Needed: the piece between a robot's elbow hub and the upper arm link that it carries. Heights are from the top face of the elbow's bearings.

- The inner rings, 25 to 29.2 mm across, must be clamped by this piece.
- The steel hub is 25 mm across and ends at 2.2 mm. It has six M3 threads on a 19.5 mm circle from 0 degrees, and two upright 3 mm dowels at 30 and 210 degrees, which reach to 12.7 mm.
- A fixed post of 13 mm stands in the middle.
- The fixed lid's top is at 3.04 mm, with a 57 mm hole round the joint. Dust must not fall out through it. A fixed ring with a 33.5 mm bore lies in the hole, equally high.
- The link's underside is at 8 mm, with a 62 mm recess 1.5 mm deep.
- Load: 7 N m tilting, 16.5 N m torque at peak.
- 150 a year.

One turned piece of 6061 does three jobs: it clamps the bearings, seats the link and covers the gap in the lid.

A nose of 28.5 mm stands on the inner rings and stays off the outer ones. Above the hub there is a recess 3 mm deep, so 0.8 mm of air remains there and the six screws press on the bearings, not on the hub. The recess is 25.2 mm wide, a loose fit, because the two dowels already locate the piece.

The disc is 62 mm across, from 4 to 9.5 mm up. It overlaps the lid's hole by 2.5 mm all round, with 1 mm of air between, as a simple labyrinth. Its rim centres the link, and its whole top face carries the tilting moment.

The dowels pass through into the link. Each takes 16.5 / 0.0195 = 850 N, about 120 MPa in shear. The 14 mm bore clears the post.

CAD program (build123d, mm):

```python
"""Elbow collar. Clamps the inner rings and roofs the gap in the lid. The upper link seats on its whole top face, and its rim is the pilot."""

import math
from build123d import *

CLEAR = {3: 3.4, 4: 4.5, 5: 5.5, 6: 6.6}  # ISO 273, medium
FIT = 0.04
LEAD = 0.5  # lead-in chamfer
REAM_STOCK = 0.2
PIN_EASY = 3.02
ELBOW_BEARING = (25, 37, 7)
LOWER_Z = 516
LOWER_H = 69
UPPER_Z = 593
PILOT = 1.5
HOUSING_BOSS = 56
HUB_BORE, HUB_PCD, HUB_TOP, HUB_NOSE = 14, 19.5, 72, 28.5
COLLAR_PLAY = 0.2  # over the hub's journal, so that the two dowels alone locate the collar
COLLAR_SPIGOT = HOUSING_BOSS + 6
DOWN = (Align.CENTER, Align.CENTER, Align.MAX)


def polar(radius, angle, centre=(0, 0)):
    return centre[0] + radius * math.cos(math.radians(angle)), centre[1] + radius * math.sin(math.radians(angle))


def ring(pcd, count, start=0, centre=(0, 0)):
    return [polar(pcd / 2, start + 360 * k / count, centre) for k in range(count)]


def above(points, z):
    """Places on a face that looks up."""
    return [Location((x, y, z)) for x, y in points]


HUB_PINS = ring(HUB_PCD, 2, 30)


def bore(diameter, depth):
    Cylinder(diameter / 2, depth, align=DOWN, mode=Mode.SUBTRACT)


def drilled(places, diameter, depth):
    with Locations(*places):
        bore(diameter, depth)


def reamed(places, diameter, depth, blind=True):
    drilled(places, diameter, depth)
    if blind:
        drilled(places, round(diameter) - REAM_STOCK, depth + 1)


def section(*corners):
    """Half the section of a turned piece, from corners (diameter, z) or (diameter, z, chamfer)."""
    points = [Vector(c[0] / 2, c[1]) for c in corners]
    outline = []
    for k, corner in enumerate(corners):
        near = (points[k - 1], points[(k + 1) % len(points)])
        outline += [points[k] + (p - points[k]).normalized() * corner[2] for p in near] if len(corner) > 2 else [points[k]]
    with BuildSketch(Plane.XZ) as half:
        with BuildLine():
            Polyline(*outline, close=True)
        make_face()
    return half.sketch


top, hub, journal = UPPER_Z - LOWER_Z - LOWER_H, HUB_TOP - LOWER_H, ELBOW_BEARING[0] + COLLAR_PLAY
with BuildPart() as collar:
    revolve(section((journal, 0, 0.3), (HUB_NOSE, 0), (HUB_NOSE, 4), (COLLAR_SPIGOT - FIT, 4, LEAD), (COLLAR_SPIGOT - FIT, top + PILOT, 0.3),
                    (HUB_BORE, top + PILOT), (HUB_BORE, hub), (journal, hub)), Axis.Z)
    drilled(above(ring(HUB_PCD, 6), top + PILOT), CLEAR[3], top + PILOT - hub)
    reamed(above(HUB_PINS, top + PILOT), PIN_EASY, top + PILOT - hub, blind=False)

result = collar.part
```
